Stations are in mm behind the motor's flange face; the drive end points to minus.

- Carries a servo motor's rotor and delivers its torque: 120 N m peak, 1,500 rpm.
- Drive end, -80 to 0: 38 k6, key 10 x 8, M12 thread in the end. Load 2.5 kN radial at -40 and 0.7 kN inward.
- Rubber lip seal for a 42 shaft, 3 to 11.
- Front bearing, bore 45, 17 to 42, with a 1.75 circlip in front of it.
- Rotor stack, bore 52, 77 to 269, with inward tabs 7.8 wide and 3.2 deep from 83 to 263; the 6 at each end are plain plates without tabs. Behind it come a tab washer and an M50 x 1.5 nut.
- Rear bearing, bore 35, 324 to 341.
- Encoder, bore 12, on the last 11 up to 368, held by an M5 centre screw.
- 2,000 a year.

Everything slides on from one end or the other, so the diameters fall both ways from a 58 mm collar between stations 42 and 77. The collar stops the front bearing on one side and the rotor stack on the other.

C45 is ample. In the circlip groove, 42.5 mm across, 2.5 kN over 57 mm gives 19 MPa of bending, and on the 33 mm left under the key 120 N m gives 17 MPa of shear. The shaft is turned from bar, the seal track is induction hardened against wear by the lip, and all seats are ground in one holding so that they run true together. That holding is between centres, so the M12 and M5 holes have the mouths of DIN 332 form D: 60° cones, 18.1 and 8.1 mm wide, each over a counterbore that keeps the centre off the thread. In plain 90° mouths, 15 and 6.4 mm wide, a 60° centre would ride on the thread's edge. The threads start 9.5 and 4 mm in; the encoder's screw reaches 10 mm in, and so has 6 mm of thread to hold it.

The 52 mm seat ends 1 mm short of the stack's rear face, so the nut clamps the stack and not the shaft. A keyway 8 mm wide and 3.5 mm deep takes the tabs. The drive keyway is 59 mm long, 5 mm deep and open at the end.

CAD program (FreeCAD, mm):

```python
"""Shaft."""

import FreeCAD as App
import Part
from FreeCAD import Vector
from math import radians, tan

LEAD = 0.5                        # lead-in chamfers
SLIP = 0.04
PITCH = {3: 0.5, 4: 0.7, 5: 0.8, 8: 1.25, 10: 1.5, 12: 1.75, 16: 1.5, 50: 1.5}
TAP_DRILL = {3: 2.5, 4: 3.3, 5: 4.2, 8: 6.8, 10: 8.5, 12: 10.2, 16: 14.5}
CENTRES = {5: (8.1, 5.3, 4), 12: (18.1, 13, 9.5)}       # DIN 332 form D: mouth of the 60° cone, counterbore, start of the thread
FRONT_BEARING, FRONT_BEARING_AT = (45, 100, 25, 17.5, 8), 17    # 6309 C3
REAR_BEARING, REAR_BEARING_AT = (35, 72, 17, 11, 9), 324        # 6207 C3
JOURNAL_FIT = 0.01                # k5, on the diameter; a mean C3 bearing keeps 3 microns of play with its inner ring 10 K the warmer
BEARING_BACK = FRONT_BEARING_AT + FRONT_BEARING[2]
CLIP_GROOVE = 42.5
CLIP_GROOVE_W = 1.85
SEAL_BORE = 42
STACK_AT, STACK_L = 83, 180
ROTOR_SEAT = 52
ROTOR_KEY_W = 8
ROTOR_KEY_DEPTH = 3.5
PLATE_T = 6
NUT_THREAD, NUT_T, TAB_WASHER_T, UNDERCUT_D, UNDERCUT_W = 50, 11, 1.25, 47.7, 3.15      # DIN 981 KM10 on DIN 5406 MB10
END_D, END_L, END_THREAD = 38, 80, 28
KEY_W, KEY_H, KEY_L, KEYWAY_DEPTH = 10, 8, 59, 5
KEYWAY_W = KEY_W - 0.03           # P9
TRACK_L, COLLAR_D, SHOULDER_D, NECK_D = 11.4, 58, 44, 25
STUB_D, STUB_AT, SHAFT_TAIL, STUB_THREAD = 12, 354, 368, 12


def turned(points):
    """A half section (radius, z), revolved about z."""
    corners = [Vector(r, 0, z) for r, z in points]
    face = Part.Face(Part.makePolygon(corners + corners[:1]))
    return face.revolve(Vector(0, 0, 0), Vector(0, 0, 1), 360)


def oblong(x0, y0, x1, y1):
    return [(x0, y0), (x1, y0), (x1, y1), (x0, y1)]


def drilled(d, depth, core, core_depth, centre):
    """A hole down from z = 0 that ends in the drill's point; d is the thread, core its drill.
    With a centre, one of CENTRES, its mouth takes a 60° centre for grinding."""
    r = core / 2
    cone, bore, start = centre
    wall = [(cone / 2, 0), (bore / 2, -(cone - bore) / 2 / tan(radians(30))), (bore / 2, -start), (d / 2, -start),
            (d / 2, -depth), (r, -depth), (r, -core_depth)]
    return turned([(0, 0), *wall, (0, -core_depth - r / tan(radians(59)))])


def drill_depth(size, depth):
    return depth + 2 * PITCH[size]


def slot(x, z0, z1, width):
    """A cutter for a keyway with its floor at x and its round ends centred at z0 and z1."""
    r = width / 2
    edges = [Part.LineSegment(Vector(x, -r, z0), Vector(x, -r, z1)),
             Part.Arc(Vector(x, -r, z1), Vector(x, 0, z1 + r), Vector(x, r, z1)),
             Part.LineSegment(Vector(x, r, z1), Vector(x, r, z0)),
             Part.Arc(Vector(x, r, z0), Vector(x, 0, z0 - r), Vector(x, -r, z0))]
    return Part.Face(Part.Wire([e.toShape() for e in edges])).extrude(Vector(KEY_H, 0, 0))


ROTOR_FROM, ROTOR_TO = STACK_AT - PLATE_T, STACK_AT + STACK_L + PLATE_T
SEAT_END, THREAD_END = ROTOR_TO - 1, ROTOR_TO + TAB_WASHER_T + NUT_T + 1.75     # the seat stops short, so that the nut clamps the stack
UNDERCUT_AT = ROTOR_TO + 1        # a land before it centres the washer
REAR_JOURNAL_END = REAR_BEARING_AT + REAR_BEARING[2] + 1


def shaft_front():
    """From the drive end back to the collar."""
    steps = [(END_D / 2, -END_L, 0, 1, 1), (SEAL_BORE / 2, 0, TRACK_L, 0.6, 1.5),
             ((FRONT_BEARING[0] + JOURNAL_FIT) / 2, TRACK_L, BEARING_BACK, LEAD, LEAD)]     # radius, ends, lead-in
    points = [p for r, a, b, rise, run in steps for p in ((r - rise, a), (r, a + run), (r, b))]
    return points + [(COLLAR_D / 2 - LEAD, BEARING_BACK), (COLLAR_D / 2, BEARING_BACK + LEAD)]


def shaft_rear():
    """From the encoder end forward to the collar."""
    steps = [(STUB_D / 2 - SLIP / 4, SHAFT_TAIL, STUB_AT, LEAD), (NECK_D / 2, STUB_AT, REAR_JOURNAL_END, LEAD),
             ((REAR_BEARING[0] + JOURNAL_FIT) / 2, REAR_JOURNAL_END, REAR_BEARING_AT, LEAD), (SHOULDER_D / 2, REAR_BEARING_AT, THREAD_END, LEAD),
             (NUT_THREAD / 2, THREAD_END, SEAT_END, 1), (ROTOR_SEAT / 2, SEAT_END, ROTOR_FROM, LEAD)]
    points = [p for r, a, b, lead_in in steps for p in ((r - lead_in, a), (r, a - lead_in), (r, b))]
    return points + [(COLLAR_D / 2 - LEAD, ROTOR_FROM), (COLLAR_D / 2, ROTOR_FROM - LEAD)]


shaft = turned([(0, -END_L), *shaft_front(), *reversed(shaft_rear()), (0, SHAFT_TAIL)])
shaft = shaft.cut(turned(oblong(CLIP_GROOVE / 2, FRONT_BEARING_AT - CLIP_GROOVE_W, COLLAR_D, FRONT_BEARING_AT)))
shaft = shaft.cut(turned(oblong(UNDERCUT_D / 2, UNDERCUT_AT, COLLAR_D, UNDERCUT_AT + UNDERCUT_W)))

hole = drilled(12, END_THREAD, TAP_DRILL[12], drill_depth(12, END_THREAD), CENTRES[12])
hole.Placement = App.Placement(Vector(0, 0, -END_L), App.Rotation(Vector(1, 0, 0), 180))
shaft = shaft.cut(hole)
hole = drilled(5, STUB_THREAD, TAP_DRILL[5], drill_depth(5, STUB_THREAD), CENTRES[5])
hole.Placement = App.Placement(Vector(0, 0, SHAFT_TAIL), App.Rotation())
shaft = shaft.cut(hole)

reach = KEY_L - KEYWAY_W / 2
shaft = shaft.cut(slot(END_D / 2 - KEYWAY_DEPTH, -END_L - reach, -END_L + reach, KEYWAY_W))    # open toward the end
shaft = shaft.cut(slot(ROTOR_SEAT / 2 - ROTOR_KEY_DEPTH, STACK_AT, THREAD_END, ROTOR_KEY_W))    # takes the tabs of the laminations and the washer

result = shaft.removeSplitter()
Part.show(result)
```
